A rubber pad in a bar cradle wears and has to be changed with a screwdriver or key, not with glue. It needs a stiff backing that it is bonded to.

Interfaces, from the middle of the pad:
- The backing lies on a steel web 180 mm long, between two cradle walls 135 mm apart.
- The web has M6 threads 55 mm to each side along the length, and is 10 mm thick.
- The rubber on top has 16 mm holes over these threads. No screw head may stand up into them.
- In half of the pads a sensor 18 mm across passes through the middle.
- The load is up to 10.8 kN, straight down onto the web.
- Cutting oil is always about. 48 a year.

The web carries the plate over its whole face, so the plate does not bend and mild steel S235 is enough. What sets the thickness is the screw. A countersink for M6, opened from 6.6 to 13.4 mm, is 3.4 mm deep. In 6 mm plate that leaves 2.6 mm of straight hole under the head. Plate and web together make 16 mm, a standard screw length.

The plate is 180 x 130 mm, which leaves 2.5 mm to each cradle wall, so it drops in without fitting. For this the web must be welded to the walls on its other side only: a 4 mm fillet on the plate's side would be wider than the gap. The corners have a radius of 6 mm. A 20 mm hole in the middle clears the sensor.

It is laser-cut, countersunk and painted against the oil. The face under the rubber is masked in painting and blasted before bonding, since on paint the rubber would hold only as well as the paint does.

CAD program (CadQuery, mm):

```python
"""Liner plate."""

import cadquery as cq

CLEAR = {3: 3.4, 4: 4.5, 5: 5.5, 6: 6.6, 8: 9, 10: 11, 12: 13.5, 16: 17.5, 20: 22}  # ISO 273
SUNK_HEAD = 2.24  # ISO 10642, times d
SWITCH_D = 18
LINER = (180, 130, 12)
LINER_SCREWS = (-55, 55)
LINER_PLATE = 6


def sunk(plate, d, *centres):
    """Countersunk holes in the upper face of a plate."""
    return (
        plate.faces(">Z")
        .workplane(origin=(0, 0, 0))
        .pushPoints(centres)
        .cskHole(CLEAR[d], SUNK_HEAD * d, 90)
    )


t = LINER_PLATE
switch = True

pad = cq.Workplane("XY").box(*LINER[:2], t).edges("|Z").fillet(6)
if switch:
    pad = pad.faces(">Z").workplane(origin=(0, 0, 0)).hole(SWITCH_D + 2)
pad = sunk(pad, 6, *[(x, 0) for x in LINER_SCREWS])

result = pad
```
